- Joins a robot's tool flange to the threaded stem of a suction cup, and passes the vacuum.
- Flange, ISO 9409-1-31.5-4-M5: recess 20 mm across and 6 deep; four M5 threads, 9 mm deep, on a 31.5 mm circle. A 5 mm dowel stands 5 mm proud, 15.75 mm from the axis. Vacuum arrives at the recess's centre.
- Stem: M12 end, 12 mm long, with a 34 mm shoulder. The 3 mm next to the shoulder are relieved to 9.4 mm, which leaves 9 mm of thread.
- Both joints seal with a 12 x 1.5 O-ring.
- The arm's nose above is 80 mm across; stay within that. The stem's seat may lie at most 45 mm from the flange.
- Load: 25 N of suction in use; the arm's rating is 4 kg.
- The tool must come off and go back at the same angle. 60 a year.

Nearly everything here is round and on one axis, so I turn it from 6061-T6 and leave the screw holes and dowel slot to the mill.

A 19.96 mm spigot, 5.8 mm long, centres the tool. The dowel must then only fix the angle, so it enters a slot, 5.02 mm wide and 6 long, that points at the axis. A second round hole would fight the spigot.

The body is 40 mm long, 70 mm across at the flange and 54 mm at the stem. The screw heads are sunk to 28 mm, so M5 x 35 screws reach 7 mm into the flange. The stem's shoulder partly covers them, so it goes on last.

A 4.2 mm hole from the spigot meets the M12 thread's drill hole and carries the vacuum. Shallow 15.4 mm pockets at both ends squeeze the O-rings.

The model, in CadQuery:

```python
"""Tool adapter, drawn upside down: z = 0 is the tool flange's face, and z points away from the arm, to the stem."""

import math
import cadquery as cq

PITCH = {3: 0.5, 4: 0.7, 5: 0.8, 6: 1, 8: 1.25, 10: 1.5, 12: 1.75, 25: 1.5, 9.728: 0.907}
CORE = {3: 2.5, 4: 3.3, 5: 4.2, 6: 5, 8: 6.8, 10: 8.5, 12: 10.2, 25: 23.5, 9.728: 8.8}
CLEAR = {3: 3.4, 4: 4.5, 5: 5.5, 6: 6.6, 8: 9, 10: 11}
DRILL_POINT = 140
PLAY = 0.04

FLANGE_BOLTS = (4, 31.5, 45)  # count, bolt circle, first angle
FLANGE_PIN = (15.75, 0)
FLANGE_RECESS = (20, 6)
PIN_SLOT = (6, 5.02)
PIN_SLOT_DEPTH = 6
TOOL_STEPS = ((70, 26), (54, 40))
STEM_RING = (12, 1.5)

ADAPTER_END, TOOL_HEADS, TOOL_SPIGOT, STEM_THREAD = TOOL_STEPS[1][1], 28, 5.8, 12
EDGE = 0.8
STEM_RING_SEAT, RING_POCKET = 0.8 * STEM_RING[1], STEM_RING[0] + 2 * STEM_RING[1] + 0.4

# The turned body, with its sharp edges chamfered
spigot_r = (FLANGE_RECESS[0] - PLAY) / 2
flange_r, flange_end = TOOL_STEPS[0][0] / 2, TOOL_STEPS[0][1]
stem_r = TOOL_STEPS[1][0] / 2
adapter = (
    cq.Workplane("XZ")
    .polyline([
        (0, -TOOL_SPIGOT),
        (spigot_r - EDGE, -TOOL_SPIGOT),
        (spigot_r, -TOOL_SPIGOT + EDGE),
        (spigot_r, 0),
        (flange_r - EDGE, 0),
        (flange_r, EDGE),
        (flange_r, flange_end - EDGE),
        (flange_r - EDGE, flange_end),
        (stem_r, flange_end),
        (stem_r, ADAPTER_END - EDGE),
        (stem_r - EDGE, ADAPTER_END),
        (0, ADAPTER_END),
    ])
    .close()
    .revolve(360, (0, 0), (0, 1))
)

# Flange bolts, with their heads sunk from the stem's side
count, bolt_circle, first = FLANGE_BOLTS
bolts = (
    cq.Workplane("XY", origin=(0, 0, ADAPTER_END))
    .polarArray(bolt_circle / 2, first, 360, count)
    .circle(CLEAR[5] / 2)
    .extrude(-ADAPTER_END)
)
heads = (
    cq.Workplane("XY", origin=(0, 0, ADAPTER_END))
    .polarArray(bolt_circle / 2, first, 360, count)
    .circle(9 / 2)
    .extrude(TOOL_HEADS - ADAPTER_END)
)
adapter = adapter.cut(bolts).cut(heads)

# Ring pocket and blind tapped hole for the stem
thread_r, core_r = 12 / 2, CORE[12] / 2
thread_end = ADAPTER_END - (STEM_THREAD + 2)
drilled_end = thread_end - 3 * PITCH[12]
drill_tip = drilled_end - core_r / math.tan(math.radians(DRILL_POINT / 2))
stem_hole = (
    cq.Workplane("XZ")
    .polyline([
        (0, ADAPTER_END),
        (RING_POCKET / 2, ADAPTER_END),
        (RING_POCKET / 2, ADAPTER_END - STEM_RING_SEAT),
        (thread_r, ADAPTER_END - STEM_RING_SEAT),
        (thread_r, thread_end),
        (core_r, thread_end),
        (core_r, drilled_end),
        (0, drill_tip),
    ])
    .close()
    .revolve(360, (0, 0), (0, 1))
)
adapter = adapter.cut(stem_hole)

# Centre hole and ring pocket in the spigot
centre_hole = cq.Workplane("XY", origin=(0, 0, -TOOL_SPIGOT)).circle(CORE[5] / 2).extrude(30)
spigot_pocket = (
    cq.Workplane("XY", origin=(0, 0, -TOOL_SPIGOT))
    .circle(RING_POCKET / 2)
    .extrude(STEM_RING_SEAT + TOOL_SPIGOT - FLANGE_RECESS[1])
)
adapter = adapter.cut(centre_hole).cut(spigot_pocket)

# A slot for the flange's pin, that points at the origin
pin_slot = cq.Workplane("XY").center(*FLANGE_PIN).slot2D(*PIN_SLOT).extrude(PIN_SLOT_DEPTH)
adapter = adapter.cut(pin_slot)

result = adapter
```
